Design the first reduction gear after the motor in a robot vacuum's wheel drive. It turns freely on a fixed, hardened 2 mm pin, between two plastic bosses of 4.6 mm diameter whose faces are 7.3 mm apart. Heights below count from the lower face.

It is driven by a brass pinion on an axis 13.6 mm away: module 0.4, 21 teeth, 20°, profile shift +0.3, from −0.25 to 3.55 mm. It drives a nylon wheel 14.75 mm away: module 0.5, 44 teeth, 20°, shift −0.3, from 4.2 to 7.0 mm.

The motor runs at 6,400 rpm without load and gives 25 mN m at stall, in both directions. There is PTFE grease in a closed box. The same gear serves left and right modules, 400,000 a year.

The centre distances settle the teeth: 2 × 13.6 / 0.4 − 21 = 47 on the wheel, and 2 × 14.75 / 0.5 − 44 = 15 on the pinion. Both are moulded as one piece in acetal, which runs well on steel, brass and nylon.

At stall the gear carries 25 × 47/21 = 56 mN m, or 15 N at the small teeth. Over 2.8 mm of mesh, with a form factor near 0.35, that is about 30 MPa, under half of acetal's yield.

The wheel is 3.1 mm wide and the whole gear 7.1 mm tall, which leaves 0.2 mm of end play. The wheel is cored from its back to a 1.5 mm web, so that it cools evenly and stays round. Three gates on pads 3.6 mm from the axis fill it evenly, and their stubs clear the boss.

The bore is 2.1 mm and may vary by 0.032 mm either way without binding on the pin.

The part in build123d (millimetres):

```python
"""First gear, with its wheel's back on z = 0: 0.1 mm above the lower boss's face when the end play is shared evenly.

GEAR_LEVELS count from 10.7 mm below that face; only their differences shape the gear.
"""

import math
from build123d import *

DRAFT = 1
LEAD = 0.3
SLOPE = math.tan(math.radians(DRAFT))
STAGES = ((0.4, 21, 47, 0.3), (0.5, 15, 44, 0.3), (0.6, 13, 42, 0.2), (0.8, 11, 31, 0.2))
HOBBED, STANDARD, STUB = (20, 1, 1.25, 0.4), (20, 1, 1.35, 0.4), (25, 0.9, 1.2, 0.3)
FORMS = ((HOBBED, STANDARD), (STANDARD, STANDARD), (STUB, STUB), (STUB, STUB))
BACKLASH = 0.2  # of a pair, in modules
GEAR_LEVELS = ((10.8, 13.9, 17.9), (17.7, 14.9, 10), (14.6, 10.2, 2.7))  # wheel's back, wheel's face, pinion's end
GEAR_WEB = 1.5
GEAR_RIM = 1.4
GATES, GATE_PAD_AT, GATE_PAD_R = 3, 3.6, 0.8  # pin gates on each gear's hub or on pads joined to it, where their stubs run free
PIN_BOSS_R = 2.3
GEAR_BORE = 2.1


def polar(r, angle, about=(0, 0)):
    return about[0] + r * math.cos(math.radians(angle)), about[1] + r * math.sin(math.radians(angle))


def turned(profile, at=(0, 0), mode=Mode.ADD, rounds=()):
    """Revolves (r, z) corners about z at a place; rounds are (corner's index, radius)."""
    with BuildSketch(Plane.XZ) as section:
        Polygon(*profile, align=None)
        for k, radius in rounds:
            fillet(section.vertices().sort_by_distance((*profile[k], 0))[0], radius)
    add(Pos(*at) * revolve(section.sketch, Axis.Z, mode=Mode.PRIVATE), mode=mode)


def bore(at, d, mouth, end, drafted=False):
    """A hole with a lead-in, of diameter d at its end."""
    way, r = math.copysign(LEAD, end - mouth), d / 2 + drafted * 0.6 * SLOPE * abs(end - mouth)
    turned([(0, mouth), (r + LEAD, mouth), (r, mouth + way), (d / 2, end), (0, end)], at, Mode.SUBTRACT)


def drawn(sketch, root, tip, mode=Mode.ADD, draft=DRAFT):
    """Extrudes a sketch along z from its root, narrowing toward its tip."""
    prism = Solid.extrude(Pos(0, 0, root) * sketch.face(), (0, 0, tip - root))
    sides = prism.faces().filter_by(lambda f: abs(f.normal_at().Z) < 0.5)
    add(prism.draft(sides, Plane((0, 0, root), z_dir=(0, 0, tip - root)), draft), mode=mode)


def bar(a, b, width):
    """A rib in plan, with round ends."""
    with BuildSketch(mode=Mode.PRIVATE) as plan:
        SlotCenterPoint(((a[0] + b[0]) / 2, (a[1] + b[1]) / 2), b, width)
    return plan.sketch


def teeth(module, count, shift, form):
    """An involute gear's outline with round roots, and a tooth on +x."""
    angle, addendum, dedendum, root_round = form
    alpha, pitch = math.radians(angle), module * count / 2
    base, root, tip = pitch * math.cos(alpha), pitch - module * (dedendum - shift), pitch + module * (addendum + shift)
    involute = lambda r: math.tan(math.acos(base / r)) - math.acos(base / r)
    half = lambda r: math.degrees((math.pi / 2 + 2 * shift * math.tan(alpha) - BACKLASH / 2) / count + involute(pitch) - involute(r))
    foot = root + root_round * module
    start = max(base, foot)
    radii = [start + (tip - start) * f for f in (0, 0.15, 0.4, 0.7, 1)]
    edges = []
    for k in range(count):
        a, step = 360 * k / count, 360 / count
        for way in (-1, 1):
            edges.append(Edge.make_spline([Vector(polar(r, a + way * half(r))) for r in radii]))
            if start > foot:
                edges.append(Edge.make_line(polar(foot, a + way * half(start)), polar(start, a + way * half(start))))
        edges.append(Edge.make_three_point_arc(polar(tip, a - half(tip)), polar(tip, a), polar(tip, a + half(tip))))
        edges.append(Edge.make_three_point_arc(polar(foot, a + half(start)), polar(root, a + step / 2), polar(foot, a + step - half(start))))
    return Face(Wire(edges))


def rim_inside(stage):
    module, _, count, shift = STAGES[stage]
    return module * (count / 2 - FORMS[stage][1][2] - shift) - GEAR_RIM


k = 0

back, face, end = GEAR_LEVELS[k]
width, height = abs(face - back), abs(end - back)
(module, _, count, shift), (next_module, next_count, _, next_shift) = STAGES[k:k + 2]
with BuildPart() as gear:
    extrude(teeth(module, count, -shift, FORMS[k][1]), width, dir=(0, 0, 1))
    extrude(Pos(0, 0, width) * teeth(next_module, next_count, next_shift, FORMS[k + 1][0]), height - width, dir=(0, 0, 1))
    turned([(PIN_BOSS_R + 0.2, 0), (rim_inside(k), 0), (rim_inside(k) - 0.1, width - GEAR_WEB), (PIN_BOSS_R + 0.3, width - GEAR_WEB)], mode=Mode.SUBTRACT, rounds=[(2, 0.4), (3, 0.4)])
    for way in range(0, 360, 360 // GATES):
        drawn(bar(polar(PIN_BOSS_R, way), polar(GATE_PAD_AT, way), 2 * GATE_PAD_R), width - GEAR_WEB, 0)
    bore((0, 0), GEAR_BORE, 0, height / 2)
    bore((0, 0), GEAR_BORE, height, height / 2)

result = gear.part
```
